Front and side walls of a benchtop ultrasonic bath. Datum: centre of the case in plan; heights from the bench.

- Tank: hangs over the walls' top edges, about 32 N when loaded. Its body is 156 x 143 mm at the top, its rim's lip 176 x 162 mm. The flange underside is at 194.7 mm and the lip's at 191.2 mm; silicone fills the trough between.
- Rear panel: 159.4 mm wide outside, with side flanges from 61.5 to 73.5 mm behind centre.
- Base: flat, top face at 10.8 mm; two M3 screws at x ±50.5, 67.5 mm in front of centre.
- Behind the front: display windows 38.5 x 12.5 mm at (±34, 78.5), lamps of 3 mm at (±10, 71), keys at (±22.6, 53), (±45.4, 53) and (±34, 35.8). A film stuck outside must flex at each key.
- Cooling air enters low at the sides; no finger may.
- Wet, with detergent. 20,000 a year.

Detergent and drips call for 304 stainless, and the volume for stamping a flat blank and folding it. Three walls in one 0.8 mm piece leave the back open for the rear panel. The case is 161 x 147 mm, so its edges fall inside the tank's trough; they end at 194.2 mm, 0.5 mm short of the flange, to leave room for silicone.

A 10 mm inward sill stiffens each bottom edge and gives the base a seat. The front sill has two 4.5 mm holes for M3 weld nuts. Corners are relieved by 2 mm where bends meet.

Window and lamp openings stand 0.5 mm back from what the user sees, so the steel edge stays hidden. Keys get 18 mm holes, wide enough for film to flex; the narrowest web between them is 2.6 mm. Four louvres a side, 60 mm long, open downwards to shed drips and are 1.7 mm clear.

CAD program (FreeCAD, mm):

```python
"""Housing."""

import math

import FreeCAD as App
import Part
from FreeCAD import Vector

SIDES = (-1, 1)
SHEET, BEND_R = 0.8, 0.8
CASE_W, CASE_D = 161, 147
FOOT_H = 10
CASE_Z, CASE_TOP = FOOT_H + SHEET, 194.2
RELIEF = 2  # corner notch where two bends meet
SILL = 10  # inward flange round the open bottom
WALL_END = CASE_D / 2 - RELIEF  # the side walls end on the flat of the rear panel's flanges
WELD_NUT_HOLE = 4.5
LOUVRE_L, LOUVRE_W, LOUVRE_H = 60, 7, 2.5
LOUVRE_ZS = [40 + 11 * i for i in range(4)]  # low in the sides
SCREW_X, SCREW_IN = 50.5, 6
GROUP_X = 34  # temperature on the left, time on the right
DISPLAYS = [(s * GROUP_X, 78.5) for s in SIDES]
WINDOW_W, WINDOW_H, WINDOW_R = 38.5, 12.5, 1
LAMPS, LAMP_D = [(s * 10, 71) for s in SIDES], 3
KEYS = [(s * GROUP_X + x, z) for s in SIDES for x, z in ((-11.4, 53), (11.4, 53), (0, 35.8))]
KEY_HOLE = 18
SIGHT = 0.5  # the wall's openings stand this far back from the windows


def wall_block(half, front, radius):
    """A block as high as the walls, from its rounded front corners back to the walls' end."""
    box = Part.makeBox(2 * half, WALL_END - front, CASE_TOP - CASE_Z - RELIEF, Vector(-half, front, CASE_Z + RELIEF))
    corners = [e for e in box.Edges if e.BoundBox.ZLength > 1 and e.CenterOfMass.y < 0]
    return box.makeFillet(radius, corners)


def sill(wall, screwed):
    """The mitred bottom flange of a wall whose outside lies on y = 0; it points to +y."""
    half, bend = wall / 2 - RELIEF, BEND_R + SHEET

    def point(y, z):
        return Vector(-half, y, z)

    outer_mid = bend - bend * math.sqrt(0.5)
    inner_mid = bend - BEND_R * math.sqrt(0.5)
    section = Part.Wire([
        Part.LineSegment(point(0, RELIEF), point(0, bend)).toShape(),
        Part.Arc(point(0, bend), point(outer_mid, outer_mid), point(bend, 0)).toShape(),
        Part.LineSegment(point(bend, 0), point(SILL, 0)).toShape(),
        Part.LineSegment(point(SILL, 0), point(SILL, SHEET)).toShape(),
        Part.LineSegment(point(SILL, SHEET), point(bend, SHEET)).toShape(),
        Part.Arc(point(bend, SHEET), point(inner_mid, inner_mid), point(SHEET, bend)).toShape(),
        Part.LineSegment(point(SHEET, bend), point(SHEET, RELIEF)).toShape(),
        Part.LineSegment(point(SHEET, RELIEF), point(0, RELIEF)).toShape(),
    ])
    flange = Part.Face(section).extrude(Vector(2 * half, 0, 0))
    outline = Part.makePolygon([
        Vector(-half, 0, 0),
        Vector(half, 0, 0),
        Vector(half, bend, 0),
        Vector(half - SILL + bend, SILL, 0),
        Vector(SILL - bend - half, SILL, 0),
        Vector(-half, bend, 0),
        Vector(-half, 0, 0),
    ])
    flange = flange.common(Part.Face(outline).extrude(Vector(0, 0, RELIEF)))
    if screwed:
        flange = flange.cut([
            Part.makeCylinder(WELD_NUT_HOLE / 2, SHEET + 2, Vector(s * SCREW_X, SCREW_IN, -1)) for s in SIDES
        ])
    return flange


def louvre_hood():
    """The wedge under a louvre on z = 0, open toward -y."""
    l, w, h = LOUVRE_L / 2, LOUVRE_W / 2, LOUVRE_H
    wedge = Part.makePolygon([Vector(-l, -w, 0), Vector(-l, w, 0), Vector(-l, -w, h), Vector(-l, -w, 0)])
    ends = Part.makePolygon([
        Vector(-l, -LOUVRE_W, 0),
        Vector(l, -LOUVRE_W, 0),
        Vector(l - h, -LOUVRE_W, h),
        Vector(h - l, -LOUVRE_W, h),
        Vector(-l, -LOUVRE_W, 0),
    ])
    hood = Part.Face(wedge).extrude(Vector(LOUVRE_L, 0, 0))
    return hood.common(Part.Face(ends).extrude(Vector(0, 2 * LOUVRE_W, 0)))


front_sill, side_sill, hood = sill(CASE_W, True), sill(CASE_D, False), louvre_hood()
walls = wall_block(CASE_W / 2, -CASE_D / 2, BEND_R + SHEET).cut(
    wall_block(CASE_W / 2 - SHEET, SHEET - CASE_D / 2, BEND_R)
)
added = [front_sill.translated(Vector(0, -CASE_D / 2, CASE_Z))]
openings = []
for s in SIDES:
    place = App.Placement(Vector(s * CASE_W / 2, 0, CASE_Z), App.Rotation(Vector(0, 0, 1), s * 90))
    added.append(side_sill.transformed(place.toMatrix()))
    outward = App.Rotation(Vector(0, s, 0), Vector(0, 0, 1), Vector(s, 0, 0), "ZXY")
    for z in LOUVRE_ZS:
        outside = App.Placement(Vector(s * CASE_W / 2, 0, z), outward)
        inside = App.Placement(Vector(s * (CASE_W / 2 - SHEET), 0, z), outward)
        added.append(hood.transformed(outside.toMatrix()))
        openings.append(hood.transformed(inside.toMatrix()))

window_w, window_h = WINDOW_W + 2 * SIGHT, WINDOW_H + 2 * SIGHT
for x, z in DISPLAYS:
    window = Part.makeBox(window_w, SHEET, window_h, Vector(x - window_w / 2, -CASE_D / 2, z - window_h / 2))
    corners = [e for e in window.Edges if abs(e.Length - SHEET) < 1e-6]
    openings.append(window.makeFillet(WINDOW_R, corners))
for x, z in LAMPS:
    openings.append(Part.makeCylinder(LAMP_D / 2 + SIGHT, SHEET, Vector(x, -CASE_D / 2, z), Vector(0, 1, 0)))
for x, z in KEYS:
    openings.append(Part.makeCylinder(KEY_HOLE / 2, SHEET, Vector(x, -CASE_D / 2, z), Vector(0, 1, 0)))

housing = walls.multiFuse(added).removeSplitter()
result = housing.cut(openings).removeSplitter()
Part.show(result)
```
